This part closes the cable channel in the outer side of the robot's lower arm and carries the wire feeder's cable on its outside. Datum: the shoulder axis, z along the arm, x to the rear. The arm's flat face, before its edges are rounded, runs from x 4 to 94 at z 225 and from 4 to 82 at z 440; the channel in it runs from x 11 to 88 and 11 to 76 at the same heights. M4 threads in the arm stand at (14, 292), (84, 228), (14, 380) and (75, 442). Two clamps hold the 14 mm feeder cable at (41, 240) and (36, 436), each with M4 screws 19 mm to either side in x, which grip through 2 mm of clamp. Nothing may stand past the arm's sides. Expect spatter and swinging cable. 2,000 a year.

A flat face and light loads call for a flat plate. Steel DC01 stands spatter better than plastic would, and laser cutting gives the curved outline without a tool.

The thickness comes from the clamps. Their M4 screws need thread in the plate itself, since the channel behind has no room for nuts among the cables. At 4 mm there are 4 / 0.7 = 5.7 turns, enough for a cable clamp, and an M4 × 6 screw through 2 mm of clamp ends flush inside and can't chafe the cables.

The outline tapers with the arm and laps its face on both sides of the channel, but stays inside the arm's edges. Four 4.5 mm holes take the fixing screws, and the four clamp holes are tapped after cutting. Both ends are cut in a shallow curve.

CAD program (FreeCAD, mm):

```python
"""Arm cover."""

import math
import FreeCAD as App
import Part
from FreeCAD import Vector

SIZE = 4
CLEARANCE = 4.5
PLATE = 4
ARM_FACE = -189
ARM_COVER = [(7, 222, 5), (22, 220, 4), (46, 228, 40), (74, 218, 4), (91, 216, 5), (86, 340, 400), (81, 454, 5), (66, 455, 4), (42, 447, 40), (20, 451, 4), (6, 450, 5), (9, 340, 400)]
ARM_COVER_BOLTS = [(14, 292), (84, 228), (14, 380), (75, 442)]
CLAMP_HOLES = 38
ARM_CLAMPS = [(41, 240), (36, 436)]
ARM_CLAMP_BOLTS = [(x + side * CLAMP_HOLES / 2, z) for x, z in ARM_CLAMPS for side in (-1, 1)]


def corner_arcs(corners, level):
    """Start, middle and end of the arc at each corner."""
    arcs = []
    for before, (x, z, radius), after in zip(corners[-1:] + corners[:-1], corners, corners[1:] + corners[:1]):
        here = Vector(x, level, z)
        come = (here - Vector(before[0], level, before[1])).normalize()
        go = (Vector(after[0], level, after[1]) - here).normalize()
        turn = come.getAngle(go)
        run = radius * math.tan(turn / 2)
        middle = here + (go - come).normalize() * (radius * (1 / math.cos(turn / 2) - 1))
        arcs.append((here - come * run, middle, here + go * run))
    return arcs


def outline(corners, level):
    """A closed wire through rounded corners."""
    arcs = corner_arcs(corners, level)
    edges = []
    for (start, middle, end), following in zip(arcs, arcs[1:] + arcs[:1]):
        edges.append(Part.Arc(start, middle, end).toShape())
        edges.append(Part.LineSegment(end, following[0]).toShape())
    return Part.Wire(edges)


def holes(points, diameter):
    """Cylinders that pass right through the plate."""
    return [Part.makeCylinder(diameter / 2, PLATE + 2, Vector(x, ARM_FACE + 1, z), Vector(0, -1, 0)) for x, z in points]


cover = Part.Face(outline(ARM_COVER, ARM_FACE)).extrude(Vector(0, -PLATE, 0))
cover = cover.cut(holes(ARM_COVER_BOLTS, CLEARANCE) + holes(ARM_CLAMP_BOLTS, SIZE))

result = cover
Part.show(result)
```
